Behind the elbow of our heavy robot we need mass: at least 1 kNm of moment about the elbow axis, to offset the wrist. Measure x rearward and z upward from that axis, and y from the arm's middle plane.

The arm ends in a block 199.85 mm wide over its machined pads, from z = -302 to 192, with its rear face at x = 329. Ahead of x = 262 the arm widens to y = -150 and 116. Each side has M20 threads, 40 mm deep, at x = 298, z = 160 and z = -270. A gear case 194 mm wide and 484 mm high, centred on z = -55, follows to x = 386. Behind it stand three motors, 140 mm square and 260 mm long, at z = 113, -55 and -223. They need air, and their plugs on the near side must be reachable. The link arm passes at y = 225. Expect dust and 55 °C. We build 400 a year, and the part goes on by crane, while the arm slopes 15° down toward the wrist.

The motors already fill the space right behind the arm, so I wrap the mass round them as a hood and put a thick end wall behind. A solid block behind the motors would need two long arms past them to reach the threads, and would leave them open to knocks. Cast iron gives cheap mass, and sand casting forms the hollow with a core.

The walls are 21 mm and the end is about 57 mm thick, where it has the longest lever. I estimate 185 kg centred 0.73 m behind the axis: 185 x 9.81 x 0.73 = 1.3 kNm. The widest point is 200 mm from the middle, 25 mm clear of the link arm.

Large windows in both sides let in air and hands. Two ears straddle the arm in a milled slot 200 mm wide, so there is 0.15 mm of play. Four M20 screws sit in deep wells, each clamping 22 mm of iron. A 72 mm hole through both sides takes the lifting bar, and four small holes in the end hold the casting on the mill. The bar's hole is at x = 785, about 55 mm behind the centre of mass and 205 mm above it, so the weight hangs nose down by atan(55 / 205) = 15°, in line with the sloping arm, and slides on over the motors.

The model, in CadQuery:

```python
"""Counterweight."""

import math
import cadquery as cq

DROP = 55
STOCK = 3
HOLD_DOWN = 7  # holes by which the iron castings are screwed to the mill's table
ARM_REAR = 329
MOTOR_FACE = 386
ARM_BLOCK_HALF = 100
ARM_BLOCK_Z = (-302, 192)
WEIGHT_BOLTS = ((298, 160), (298, -270))
WEIGHT_ROWS = [
    (266, 168, 134, -322, 210, 50), (310, 180, 146, -334, 224, 72), (450, 191, 152, -362, 228, 104), (650, 196, 154, -378, 228, 128),
    (800, 195, 152, -372, 221, 136), (900, 188, 144, -346, 200, 134), (960, 172, 128, -292, 152, 120), (992, 132, 100, -190, 62, 90),
]
WEIGHT_WALL, WEIGHT_ROOM_END, WEIGHT_WELL, LIFT_HOLE, LIFT_HOLE_D = 21, 935, 122, (785, 130), 72
WEIGHT_WINDOW = [((200, 128), 0), ((540, 128), 110), ((632, -130), 60), ((626, -222), 25), ((200, -238), 0)]


def block(high, across, corner, x0, x1):
    """A block along x with rounded edges, centred on the arm's block."""
    return cq.Workplane("YZ", origin=(x0, 0, -DROP)).rect(across, high).extrude(x1 - x0).edges("|X").fillet(corner)


def rounded_wire(corners):
    """A closed outline through (point, setback); each corner is rounded over its setback."""
    points, turns = [cq.Vector(p) for p, _ in corners], []
    for k, (point, (_, setback)) in enumerate(zip(points, corners)):
        legs = [(points[i] - point, 0.48 if corners[i][1] else 0.96) for i in (k - 1, (k + 1) % len(points))]
        turns.append([point + leg.normalized() * min(setback, share * leg.Length) for leg, share in legs])
    edges = []
    for k, (point, (start, end)) in enumerate(zip(points, turns)):
        if corners[k][1]:
            edges.append(cq.Edge.makeBezier([start, start + (point - start) * 0.55, end + (point - end) * 0.55, end]))
        edges.append(cq.Edge.makeLine(end, turns[(k + 1) % len(points)][0]))
    return cq.Wire.assembleEdges(edges)


def flowing(rows, section, count=24):
    """Lofts sections at even steps, on curves that pass through the rows and never overshoot them."""
    steps = [math.hypot(b[0] - a[0], max(abs(v - u) for u, v in zip(a[1:5], b[1:5]))) for a, b in zip(rows, rows[1:])]
    rates = [[(v - u) / h for u, v in zip(a, b)] for a, b, h in zip(rows, rows[1:], steps)]
    slopes = [rates[0], *([2 * p * q / (p + q) if p * q > 0 else 0 for p, q in zip(a, b)] for a, b in zip(rates, rates[1:])), rates[-1]]
    wires = []
    for i in range(count):
        s, k = i * sum(steps) / (count - 1), 0
        while k < len(steps) - 1 and s > steps[k]:
            s, k = s - steps[k], k + 1
        t, h = s / steps[k], steps[k]
        ends = zip(rows[k], rows[k + 1], slopes[k], slopes[k + 1])
        row = [(1 + 2 * t) * (1 - t) ** 2 * a + t * (1 - t) ** 2 * h * p + t * t * (3 - 2 * t) * b + t * t * (t - 1) * h * q for a, b, p, q in ends]
        wires.append(rounded_wire(section(*row)))
    return cq.Workplane(obj=cq.Solid.makeLoft(wires))


def weight_section(x, half, shoulder, bottom, top, corner):
    side = [(shoulder, bottom, corner), (half - 2, -DROP - 7, 0), (half + 4, -DROP, 0), (half - 2, 7 - DROP, 0), (shoulder, top, corner)]
    return [((x, y, z), r) for y, z, r in side] + [((x, -y, z), r) for y, z, r in reversed(side)]


def counterweight_core():
    wall, (low, high) = WEIGHT_WALL, ARM_BLOCK_Z
    rows = [(x - wall * (x > 850), half - wall, shoulder - wall, bottom + wall, top - wall, corner - wall / 2) for x, half, shoulder, bottom, top, corner in WEIGHT_ROWS[1:-1]]
    room = cq.Workplane("YZ", origin=(ARM_REAR + 12, 0, 0)).rect(1000, 1000).extrude(WEIGHT_ROOM_END - ARM_REAR - 12)
    window = rounded_wire([((x, -230, z), r) for (x, z), r in WEIGHT_WINDOW])
    core = (
        flowing(rows, weight_section, 16)
        .intersect(room)
        .union(block(high - low + 8, 2 * (ARM_BLOCK_HALF - STOCK), 4, 220, ARM_REAR + 12))
        .union(block(high - low + 8, 2 * ARM_BLOCK_HALF + 6, 12, ARM_REAR + 1, MOTOR_FACE + 8))
        .union(cq.Workplane(obj=cq.Solid.extrudeLinear(window, [], cq.Vector(0, 460, 0))))
        .union(cq.Workplane("XZ", origin=(0, 220, 0)).center(*LIFT_HOLE).circle(LIFT_HOLE_D / 2).extrude(440))
    )
    depth = 200 - WEIGHT_WELL
    for way in (-1, 1):
        for x, z in WEIGHT_BOLTS:
            well = cq.Solid.makeCone(
                42 / 2, 42 / 2 + depth * math.tan(math.radians(3)), depth,
                cq.Vector(x, way * WEIGHT_WELL, z), cq.Vector(0, way, 0),
            )
            core = core.union(cq.Workplane(obj=well))
    return core


WEIGHT_SLOT = (ARM_BLOCK_Z[1] - ARM_BLOCK_Z[0] + 12, 2 * ARM_BLOCK_HALF, 11)

bolt_holes = (
    cq.Workplane("XZ", origin=(0, WEIGHT_WELL + 1, 0))
    .pushPoints(WEIGHT_BOLTS)
    .circle(22 / 2)
    .extrude(2 * (WEIGHT_WELL + 1))
)
hold_down_holes = (
    cq.Workplane("YZ", origin=(WEIGHT_ROWS[-1][0] - 60, 0, -DROP))
    .rarray(140, 140, 2, 2)
    .circle(HOLD_DOWN / 2)
    .extrude(60 + 1)
)

weight = (
    flowing(WEIGHT_ROWS, weight_section, 20)
    .cut(counterweight_core())
    .cut(block(*WEIGHT_SLOT, 220, ARM_REAR + 2))
    .cut(bolt_holes)
    .cut(hold_down_holes)
)

result = weight
```
